- Insulating body of a 33 kV drop-out fuse cutout. It carries a live end at each side of an earthed mounting.
- Datum: the body's middle, on its axis.
- Two live-end inserts enter from the fuse side, 240 mm either way. Each is 12 mm thick along the axis, 20 mm wide and waisted, and reaches 22 mm past the axis.
- The mounting insert enters opposite, at the middle: a waisted 21 mm shank with wings 28 mm across, reaching 6 mm past the axis.
- A jig sets all three. Fired ceramic, if used, varies 3% in length.
- Creepage from either live end to the mounting: 660 mm. Impulse: 170 kV.
- The falling fuse holder jerks the lower insert with an estimated 90 to 145 N m.
- Cable studs stand 294 mm from the middle at both ends.
- Outdoors for years: sun, ice, dirt, hot fuse gas.
- 20,000 a year.

Creepage sets the outline. Each 144 mm shed with its gap gives about 83 mm, and the plain lengths add about 50 mm. Seven sheds a side leave 20 mm more plain length and give about 650 mm, too little; eight give about 710 mm. They stand at 20 mm pitch. At 30 mm the last shed would lie 268 mm out, beyond the insert.

Glazed porcelain doesn't char in sun or fuse gas. The body is turned and its sockets are routed before firing, so their inside corners are rounded at 7 to 8 mm.

A 3% spread over 480 mm moves each end socket up to 3.6 mm. The socket is 21 mm long, which leaves 4.5 mm on each side of the 12 mm insert. All three sockets are oblong and widen by over 3 mm toward the floor, so cement can neither turn nor pull out. Flats round the end sockets give the cement a level edge.

The core is 70 mm thick, and the middle swells to 95 mm where the mounting socket cuts in. Drop tests must prove the porcelain round the lower socket.

The part in CadQuery (millimetres):

```python
"""Insulator."""

import cadquery as cq

INSULATOR_L, CORE_R, NECK_R = 524, 35, 38.5
MIDDLE_L, MIDDLE_R = 80, 47.5
TOP_ROOT_R, TOP_END_R, BOTTOM_R = 43, 39, 46
SHEDS, SHED_FIRST, SHED_PITCH = 8, 58.5, 20  # on each side of the middle
SHED_R, SHED_TIP, SHED_ROOT = 72, 6, 12
SOCKET_X, FLAT_L = 240, 45
END_SOCKET, CENTRE_SOCKET = (21, 28, -26), (27, 34, -10)  # size along x and y at the mouth, and floor
SOCKET_R, DOVETAIL = 7, 2  # oblong and wider at the floor, so the cement can neither turn nor pull out
CEMENT_TOP = 36.5
CEMENT_BOTTOM = 42.5


def rounded(corners):
    """A face from (x, y, radius) corners."""
    points = [c[:2] for c in corners]
    face = cq.Sketch().polygon(points + points[:1])
    for x, y, radius in corners:
        if radius:
            face = face.vertices(cq.selectors.NearestToPointSelector((x, y, 0))).fillet(radius).reset()
    return face


def slab(corners, width, radius):
    """A side outline made `width` wide, with rounded rims."""
    return (
        cq.Workplane("XZ")
        .workplane(offset=-width / 2)
        .placeSketch(rounded(corners))
        .extrude(width)
        .faces("|Y")
        .edges()
        .fillet(radius)
    )


def socket(thick, wide, floor):
    half = [(wide / 2 + DOVETAIL, floor, SOCKET_R + 1), (wide / 2, CORE_R, SHED_R), (wide / 2, SHED_R, SOCKET_R + 1)]
    outline = half + [(-y, z, r) for y, z, r in reversed(half)]
    return slab(outline, thick, SOCKET_R).rotate((0, 0, 0), (0, 0, 1), 90)


end = INSULATOR_L / 2


def sheds(side, end_r):
    corners = [(MIDDLE_L / 2, MIDDLE_R, 7), (MIDDLE_L / 2 + 5, NECK_R, 4)]
    for n in range(SHEDS):
        x = SHED_FIRST + n * SHED_PITCH
        corners += [(x - SHED_ROOT / 2, CORE_R if n else NECK_R, 4), (x - SHED_TIP / 2, SHED_R, 3),
                    (x + SHED_TIP / 2, SHED_R, 3), (x + SHED_ROOT / 2, CORE_R if n < SHEDS - 1 else end_r, 4)]
    return [(side * x, r, radius) for x, r, radius in corners]


profile = rounded([(-end, 0, 0), (end, 0, 0), (end, BOTTOM_R, 3), *reversed(sheds(1, BOTTOM_R)),
                   *sheds(-1, TOP_ROOT_R), (-end, TOP_END_R, 7)])
insulator = cq.Workplane("XY").placeSketch(profile).revolve(360, (0, 0, 0), (1, 0, 0))

for x in (-SOCKET_X, SOCKET_X):
    insulator = insulator.cut(socket(*END_SOCKET).translate((x, 0, 0)))
insulator = insulator.cut(socket(*CENTRE_SOCKET).rotate((0, 0, 0), (1, 0, 0), 180))

for side, level in (-1, CEMENT_TOP), (1, CEMENT_BOTTOM):
    flat = (
        cq.Workplane("XY", origin=(side * end, 0, level))
        .box(2 * FLAT_L, 2 * BOTTOM_R, 30, centered=(True, True, False))
        .edges("|Y")
        .fillet(10)
    )
    insulator = insulator.cut(flat)

result = insulator
```
